The far end of a module's ball screw turns in a ball bearing 26 mm across and 8 mm wide, which must be free to slide as the screw warms. Its seat stands flush with the end of the module's base, on a floor 8 mm high and 72 mm wide; the guide rails begin 14 mm from that end. The screw's axis is 39 mm above the base's underside. A cover rests on the seat at 63 mm, with M4 screws 24 mm either side of the centreline, 8 mm from the end. The seat also stops the carriage through two rubber buffers, 14 mm across and 10 mm long, with M4 studs. Their tips must be 16 mm from the end, and a stalled motor presses on them with 2,150 N in all. Quantity: 400 a year.

Only 14 mm is free ahead of the rails, so the seat is a plate 12 mm thick, milled and bored from 6061-T6 and anodised. The 26 mm H7 bore runs straight through, with no shoulder, and lets the bearing slide.

A 10 mm buffer on the plate's face would end at 22 mm. Each therefore stands in a recess 6 mm deep, which brings the tip to 16 mm. The recesses are 16 mm high and open to the sides, so that the rubber can bulge.

The buffers push 21.5 mm above the floor and try to tip the plate over its outer edge. The two M4 foot screws stand 8 mm from that edge, as far inward as their heads allow. Each then holds 2,150 x 21.5 / 8 / 2 = 2,900 N, which an M4 of class 12.9 carries. Two 4 mm dowels set the bore in line with the screw.

Above the feet the plate narrows from 71 to 55 mm, which makes room for the screw heads.

CAD program (CadQuery, mm):

```python
"""Narrow tail seat."""

import cadquery as cq

FLOOR = 8  # milled floor, on which rails and seats stand
AXIS_H = 39  # screw and motor
PAD_H = 63  # where the cover lies on the seats
FOOT_H = 21.5  # under the heads of the seats' screws
TAIL_SCREW_SET, SEAT_DOWEL_X = 4, 12
RECESS_W = 16
LEAD_IN = 0.5
FLOATING_D = 26
W, TAIL_T, TAIL_W = 71, 12, 55
FOOT_X = 31.5
BUFFER_X, BUFFER_Z = 20.5, FOOT_H + RECESS_W / 2
RECESS = 6
COVER_X, COVER_Y = 24, 8
SCREW_D = 4
PITCH = 0.7  # ISO metric coarse
CLEAR = 4.5  # ISO 273 medium
BOTH = (-1, 1)
SLIP = 0.03


def pins(plane, origin, points, diameter, depth):
    """Cylinders to cut from the part, along the normal of the plane."""
    return cq.Workplane(plane, origin=origin).pushPoints(points).circle(diameter / 2).extrude(depth)


part = (
    cq.Workplane("XZ")
    .polyline([
        (-W / 2, FLOOR), (W / 2, FLOOR), (W / 2, FOOT_H), (TAIL_W / 2, FOOT_H),
        (TAIL_W / 2, PAD_H), (-TAIL_W / 2, PAD_H), (-TAIL_W / 2, FOOT_H), (-W / 2, FOOT_H),
    ])
    .close()
    .extrude(-TAIL_T)
)

# H7, in which the bearing 6000 floats
part = part.cut(pins("XZ", (0, 0, 0), [(0, AXIS_H)], FLOATING_D, -TAIL_T))
part = part.faces(">Y").edges("%CIRCLE").chamfer(LEAD_IN)

# Open to the sides, so that the buffers can bulge.
recesses = (
    cq.Workplane("XZ", origin=(0, TAIL_T, 0))
    .pushPoints([(s * (BUFFER_X + RECESS_W / 2), BUFFER_Z) for s in BOTH])
    .slot2D(2 * RECESS_W, RECESS_W)
    .extrude(RECESS)
)
part = part.cut(recesses)

# feet
feet = [(s * FOOT_X, TAIL_T - TAIL_SCREW_SET) for s in BOTH]
part = part.cut(pins("XY", (0, 0, FOOT_H), feet, CLEAR, FLOOR - FOOT_H))

# dowels, reamed
dowels = [(s * SEAT_DOWEL_X, TAIL_T / 2) for s in BOTH]
part = part.cut(pins("XY", (0, 0, FLOOR), dowels, 4 + SLIP, 7))
part = part.cut(pins("XY", (0, 0, FLOOR), dowels, 4 - 0.2, 7 + 1))

# cover, tapped
cover = [(s * COVER_X, COVER_Y) for s in BOTH]
part = part.cut(pins("XY", (0, 0, PAD_H), cover, SCREW_D, -9.5))
part = part.cut(pins("XY", (0, 0, PAD_H), cover, SCREW_D - PITCH, -(9.5 + 3 * PITCH)))

# buffers, tapped through
buffers = [(s * BUFFER_X, BUFFER_Z) for s in BOTH]
part = part.cut(pins("XZ", (0, 0, 0), buffers, SCREW_D, -TAIL_T))

result = part
```
